Users of our laboratory oven change two fuses and reset a thermal cut-out through an opening in the cabinet's right side. This part holds those units and keeps fingers from the 240 V wiring behind.

Datum: middle of the opening, in the plane of the cut-out's front face, 23.3 mm inside the shell's inner face. Seen from outside:

- Opening: 86 x 52 mm.
- Cut-out: 6 mm spindle 16 mm to the left, standing 10 mm out, with a 5 mm reset button 13 mm below it. M4 threads lie 14 mm either side of the spindle. It turns 270° for 50 to 330 °C and needs a scale in steps of 20 °C.
- Fuse holders: M12x1 with upright flats 11 mm apart, 28 mm to the right, 12 mm above and below.
- Cabinet floor: 50 mm below, with upright M4 studs 30 mm left and right, 10 mm outward.

The deck's edge is 33.8 mm above. The base's folded edge is 21.7 mm outward. The bay is dry and under about 50 °C. We build 300 a year.

The opening must give access to fuses and cut-out but not to the live bay, so I make a shallow pan: 96 x 80 mm and 20 mm deep, with four flanges folded toward the shell. They end 3.3 mm from its inner face and surround the whole opening.

The spindle's tip stays more than 13 mm inside the shell's inner face, so nothing is knocked in passing.

The pan is laser cut and folded from 1.2 mm stainless 304. The temperature scale is engraved straight into it: 15 ticks and three figures, 0.3 mm deep. In painted steel they would cut through the coat and rust. With ticks alone, nobody could tell the 50 °C end from the 330 °C end, so 50, 190 and 330 stand just outside the first, middle and last ticks, 2.5 mm high. Seen from outside, they rise clockwise from the lower left, as capillary thermostats are normally set. The brief doesn't give this cut-out's direction, so its data sheet must confirm it before the first pan is engraved: on a reversed scale, a user who sets 70 °C would get 310 °C.

The fuse holders' holes are 12.3 mm with flats 11.3 mm apart, so a holder cannot turn while its cap is unscrewed. Spindle and button pass through 8 mm holes.

The lower flange is also the foot. It stands on the cabinet floor, and two 4.5 mm holes drop over the studs, so no separate bracket is needed.

CAD program (FreeCAD, mm):

```python
"""Service recess. Stands on the base, its flanges toward the shell. Origin: behind its floor, opposite the middle of the shell's opening."""

import FreeCAD as App
import Part
from FreeCAD import Vector

SHEET = 1.2  # cabinet sheet; every fold has an inside radius of one thickness
RECESS, RECESS_X, RECESS_Y = (96, 80, 20), -204, 130  # a pan for fuses and cut-out in the right side: sizes, and where its floor stands
RECESS_RISE = 10
RECESS_STUDS = [(RECESS_X - RECESS[2] / 2, RECESS_Y + s * 30) for s in (-1, 1)]
M4_CLEAR = 4.5
SLIP_PLAY = 0.15
ENGRAVED = 0.3  # depth of a scale's ticks
CUTOUT_U = -16
CUTOUT_PITCH = 28
CUTOUT_HOLE = 8
CUTOUT_SWEEP, CUTOUT_TICKS = 270, (15, 6, 3)  # 50 to 330 C in steps of 20: count, inner radius and length
RESET_DROP = 13
TICK_W = 0.4
FIGURES = {0: "330", 7: "190", 14: "50"}  # by tick, counted anticlockwise from the lower right; the cut-out's setting rises clockwise
FIGURE_AT, FIGURE_W, FIGURE_H, FIGURE_GAP = 12, 1.5, 2.5, 0.6  # their middle from the spindle's axis; a digit's width and height, and the space between two
FUSES = [(28, s * 12) for s in (1, -1)]  # in the recess
HOLDER_D = 12
HOLDER_FLATS = 11


def rounded_block(across, along, z, height, radius):
    """A block centred on the z axis, its two lower edges along y rounded."""
    block = Part.makeBox(2 * across, 2 * along, height, Vector(-across, -along, z))
    edges = [e for e in block.Edges
             if abs(e.CenterOfMass.z - z) < 1e-6 and abs(e.CenterOfMass.x) > across / 2]
    return block.makeFillet(radius, edges)


def folded(across, along, deep, t):
    """A sheet with its outer face on z = 0 and square folds to +z at x = -across and x = across."""
    outside = rounded_block(across, along, 0, deep, 2 * t)
    inside = rounded_block(across - t, along, t, deep, t)
    return outside.cut(inside)


def flatted_hole(d, flats, depth):
    """For a threaded bush with two flats."""
    width = flats + 2 * SLIP_PLAY
    hole = Part.makeCylinder(d / 2 + SLIP_PLAY, depth)
    return hole.common(Part.makeBox(width, 2 * d, depth, Vector(-width / 2, -d, 0)))


def pan(width, height, deep, t):
    """A sheet with its outer face on z = 0 and four flanges folded to +z; the corners are relieved."""
    parts = []
    for angle, across, along in ((0, width / 2, height / 2), (90, height / 2, width / 2)):
        pieces = [folded(across, along - 2 * t, deep, t)]
        half = along - t - 0.2
        low = 2 * t + 0.5
        for x in (-across, across - t):
            pieces.append(Part.makeBox(t, 2 * half, deep - low, Vector(x, -half, low)))
        for piece in pieces:
            piece.rotate(Vector(0, 0, 0), Vector(0, 0, 1), angle)
        parts += pieces
    return parts[0].multiFuse(parts[1:]).removeSplitter()


def figure(digit):
    """The room of an engraved digit, its strokes as wide as a tick. Origin: its lower left corner."""
    t, w, h = TICK_W, FIGURE_W, FIGURE_H
    low, high = (h - t) / 2, (h + t) / 2  # edges of the middle stroke
    gaps = {"0": [(t, w - t, t, h - t)],
            "1": [(-t, w - t, -t, h + t)],
            "3": [(-t, w - t, t, low), (-t, w - t, high, h - t)],
            "5": [(-t, w - t, t, low), (t, w + t, high, h - t)],
            "9": [(-t, w - t, t, low), (t, w - t, high, h - t)]}
    strokes = Part.makeBox(w, h, ENGRAVED)
    for u0, u1, v0, v1 in gaps[digit]:
        strokes = strokes.cut(Part.makeBox(u1 - u0, v1 - v0, ENGRAVED, Vector(u0, v0, 0)))
    return strokes


count, start, length = CUTOUT_TICKS
recess = pan(*RECESS, SHEET).translated(Vector(0, -RECESS_RISE, 0))

cutters = []
for u, v in FUSES:
    cutters.append(flatted_hole(HOLDER_D, HOLDER_FLATS, SHEET).translated(Vector(u, v, 0)))
for v in (0, -RESET_DROP):
    cutters.append(Part.makeCylinder(CUTOUT_HOLE / 2, SHEET, Vector(CUTOUT_U, v, 0)))
for s in (-1, 1):
    cutters.append(Part.makeCylinder(M4_CLEAR / 2, SHEET, Vector(CUTOUT_U + s * CUTOUT_PITCH / 2, 0, 0)))

for k in range(count):
    tick = Part.makeBox(length, TICK_W, ENGRAVED, Vector(start, -TICK_W / 2, SHEET - ENGRAVED))
    tick.rotate(Vector(0, 0, 0), Vector(0, 0, 1), 90 - CUTOUT_SWEEP / 2 + k * CUTOUT_SWEEP / (count - 1))
    tick.translate(Vector(CUTOUT_U, 0, 0))
    cutters.append(tick)

for k, text in FIGURES.items():
    turn = App.Rotation(Vector(0, 0, 1), 90 - CUTOUT_SWEEP / 2 + k * CUTOUT_SWEEP / (count - 1))
    middle = Vector(CUTOUT_U, 0, SHEET - ENGRAVED) + turn.multVec(Vector(FIGURE_AT, 0, 0))
    for n, digit in enumerate(text):
        left = (n - len(text) / 2) * (FIGURE_W + FIGURE_GAP) + FIGURE_GAP / 2
        cutters.append(figure(digit).translated(middle + Vector(left, -FIGURE_H / 2, 0)))

for x, y in RECESS_STUDS:
    cutters.append(Part.makeCylinder(M4_CLEAR / 2, RECESS[1], Vector(RECESS_Y - y, 0, RECESS_X - x), Vector(0, -1, 0)))

result = recess.cut(cutters)
Part.show(result)
```
